The lid closes the dust bin's well in a robot vacuum's top and keeps the bin on its seals. The datum is the centre of the lid's underside.

- Seat in the panel: an oval of 149 x 95 mm, 2 mm deep, made of arcs of radius 170.5 front and back, 55.5 at the corners and 38.5 at the ends. The well below opens 2.1 mm inside it.
- The bin's flat cover, 112 x 84 mm, comes up to the datum and pushes with 6.5 N.
- At each end a bay 14 mm wide leads down between cover and panel. Its wall is 74.3 mm from the centre at a window 13.6 mm wide, whose upper edge is 12 mm below the datum.
- At the rear, a fingertip reaches 2.5 mm under the edge.
- It must hold about twice the seals' push, yet come off with one finger and no tools, every few days.

Frequent opening by hand suits snap catches moulded in one with the lid, in ABS. The plate is 148 x 94 x 2 mm, half a millimetre clear of the seat all round.

A 2 mm plate pushed up in the middle and held only at its ends would bow, so a ring rib 7 mm deep and 1.2 mm thick at its root runs underneath, between the bin's cover and the well's wall.

Each catch is an arm 12 mm wide and 1.7 mm thick at its root, with a barb that bites 0.8 mm under the window's edge. Bending it clear strains the root by about 1.5 x 1.7 x 0.8 / 12² = 1.4%. The barb's holding face slopes, so a firm pull frees it and a small preload takes up play. I estimate a hold of 16 N, to be tested. The rib ends at 70 mm from the centre, about 2 mm behind the arms, which leaves them free to bend.

CAD program (build123d, mm):

```python
"""Lid. A ring rib keeps it flat. With the lid's own give, the catches hold 16 N against the seals' 6.5 N; a finger in the notch adds about 7 N to free it."""

from math import acos, degrees, radians, tan
from build123d import *

R = 115                     # the robot's radius; here it only makes the cropping rectangle long enough
DRAFT = 1
TOP = 58
LID_T = 2
LID = (148, 94, 170, 55, 38)
SHELF = 40                                  # floor of the finger room at each end of the bin
CATCH_W = 12
CATCH_Z = 44
CATCH_T = 1.7
BAY_GROW = 0.4
CATCH_BITE, CATCH_PRELOAD, CATCH_RAMP = 0.8, 0.2, 60  # the holding face's angle is taken from the pull
LID_RIB_INSET, LID_RIB_L, LID_RIB_T, LID_RIB_H = 2.2, 140, 1.3, 7  # the ring that stiffens the lid
CUT, KEEP = Mode.SUBTRACT, Mode.INTERSECT


def pads(w, h, r, *places, angle=0):
    with BuildSketch() as s:
        with Locations(*(places or [(0, 0)])):
            RectangleRounded(w, h, r, rotation=angle) if r else Rectangle(w, h, rotation=angle)
    return s.sketch


def outline(*points):
    """A polygon; a third number rounds that corner."""
    corners = [p[:2] for p in points]
    if sum(a[0] * b[1] - a[1] * b[0] for a, b in zip(corners, corners[1:] + corners[:1])) < 0:
        corners.reverse()
    with BuildSketch() as s:
        Polygon(*corners, align=None)
        for p in points:
            if len(p) == 3:
                fillet(s.vertices().sort_by_distance((*p[:2], 0))[0], p[2])
    return s.sketch


def oval(sizes, grow=0, y=0):
    """Eight tangent arcs: front and back, four corners, two sides."""
    w, h, front, corner, side = sizes
    a, b = Vector(0, h / 2 - front), Vector(w / 2 - side, 0)
    span, ra, rb = (b - a).length, front - corner, side - corner
    c = a + (b - a).normalized().rotate(Axis.Z, (1 if rb < 0 else -1) * degrees(acos((ra ** 2 + span ** 2 - rb ** 2) / (2 * ra * span)))) * ra
    u, v = (c - a) / ra, (c - b) / rb
    p, m, q = (c + way.normalized() * (corner + grow) for way in (u, u + v, v))
    ring = [(q.X, -q.Y), (w / 2 + grow, 0), (q.X, q.Y), (m.X, m.Y), (p.X, p.Y), (0, h / 2 + grow), (-p.X, p.Y), (-m.X, m.Y)]
    ring = [(i * px, i * py + y) for i in (1, -1) for px, py in ring]
    with BuildSketch() as s:
        with BuildLine():
            for k in range(0, 16, 2):
                ThreePointArc(ring[k], ring[k + 1], ring[(k + 2) % 16])
        make_face()
    return s.sketch


def cropped(grow, length, corner=0, y=0):
    """The lid's oval, grown, with its ends cut flat."""
    with BuildSketch() as s:
        add(oval(LID, grow, y))
        Rectangle(length, 4 * R, mode=KEEP)
        if corner:
            fillet(s.vertices().group_by(Axis.X)[0] + s.vertices().group_by(Axis.X)[-1], corner)
    return s.sketch


def drafted(shape, start, end, draft=DRAFT, plane=Plane.XY):
    """The outline extruded from start to end, narrowing by the draft."""
    solids = []
    for face in shape.faces():
        face, way = face if face.normal_at().Z > 0 else -face, (0, 0, abs(end - start))
        solid = Solid.extrude_taper(face, way, draft) if draft else Solid.extrude(face, way)
        solids.append(plane.offset(start) * (solid if end > start else solid.mirror(Plane.XY)))
    return solids


def turned(points, *places):
    """A profile of (radius, z) revolved about each place."""
    solid = Solid.revolve((Plane.XZ * outline(*points)).face(), 360, Axis.Z)
    return [Pos(*place) * solid for place in places or [(0, 0)]]


def lean(height):
    return height * tan(radians(DRAFT))


def catch_profile():
    """Both sides of the barb slope, and the holding one is drawn into the panel by its preload. Radii are from the centre of the lid's end."""
    r, z, slope = LID[4], CATCH_Z - TOP + LID_T, tan(radians(CATCH_RAMP))
    edge = r + BAY_GROW + z * tan(radians(0.6))
    face = [(x, z - (x - edge - CATCH_PRELOAD) / slope) for x in (r + 0.1, edge + CATCH_BITE)]
    return [(r - CATCH_T, 0.5), (r - 0.02, 0.5), *face, (face[1][0], face[1][1] - 0.3), (r - 0.1, z - 3), (r - 1.1, z - 3)]


with BuildPart() as p:
    add(drafted(cropped(-LID_RIB_INSET, LID_RIB_L), 0.5, -LID_RIB_H))
    add(drafted(cropped(-LID_RIB_INSET - LID_RIB_T + lean(LID_RIB_H), LID_RIB_L - 2 * LID_RIB_T + 2 * lean(LID_RIB_H)), -LID_RIB_H, 0.5, 0.6), mode=CUT)
    add(drafted(oval(LID), 0, LID_T))
    fillet(p.edges().group_by(Axis.Z)[-1], 0.6)
    catch = turned(catch_profile(), (LID[0] / 2 - LID[4], 0))[0] & drafted(pads(10, CATCH_W, 0, (LID[0] / 2, 0)), 1, SHELF - TOP)[0]
    with PolarLocations(0, 2):
        add(catch)

result = p.part
```
